Four gas-piloted valves in a plastic block, 40 × 170 mm on top, are closed by springs that this lid holds down. From the centre of the block's top face, the valves lie 18 and 54 to either side along its length; each spring is 12 outside and 38.5 free, presses with up to 88 N, sits 8 below that face and must be 26 long when its valve is shut, and each 32 mm piston must be stopped after 3 mm of lift, flush with the face, while its back breathes. M4 threads 20 deep wait 15 each side at the middle and 36 to either end, M4 bolts through the whole block pass 15 each side at 72, a gas surge can push each valve up with 320 N, water may drip on it, and 300 are needed a year.

The lid is milled from PVDF plate to the block's 40 × 170, and its flat underside is the pistons' stop.

Each spring has a 13 mm pocket, 26 − 8 = 18 deep. At 21 thick the lid keeps a 3 mm roof over it; the spring's 88 N at full lift shears that with 88 / (π × 13 × 3) = 0.7 MPa. A 2 mm hole through each roof lets the piston's back breathe.

With all four valves pushed up, 4 × 320 N spread over ten M4 screws averages 128 N each. Their holes are 4.5.

The thickness also suits assembly. M4 × 40 screws reach 19 into the block, while the springs have 12.5 to be pressed, so each thread holds over 6 mm before the springs push back.

The model, in OpenSCAD:

```openscad
// Valve cap. Its own screws are 6 deep in the block before the springs press.

$fn = 96;
eps = 0.01;

CLEAR = 4.5;  // clearance holes, M4
BLOCK = [40, 170, 75];
VALVE_Y = [54, 18, -18, -54];
VALVE_CAP_T = 21;
SPRING_Z = [67, 93];

function grid(xs, ys) = [for (x = xs, y = ys) [x, y]];
function four(x, y) = grid([-x, x], [-y, y]);
function row(count, pitch) = [for (k = [0 : count - 1]) (k - (count - 1) / 2) * pitch];

BLOCK_SCREWS = four(15, 72);
VALVE_CAP_SCREWS = grid([-15, 15], row(3, 36));

// Holes from the underside up to the given depth
module drill(places, d, depth) {
    for (p = places)
        translate([p[0], p[1], -eps])
            cylinder(d = d, h = depth + eps);
}

difference() {
    translate([-BLOCK[0] / 2, -BLOCK[1] / 2, 0])
        cube([BLOCK[0], BLOCK[1], VALVE_CAP_T]);
    drill(grid([0], VALVE_Y), 13, SPRING_Z[1] - BLOCK[2]);
    drill(grid([0], VALVE_Y), 2, VALVE_CAP_T + eps);  // vents
    drill(concat(BLOCK_SCREWS, VALVE_CAP_SCREWS), CLEAR, VALVE_CAP_T + eps);
}
```
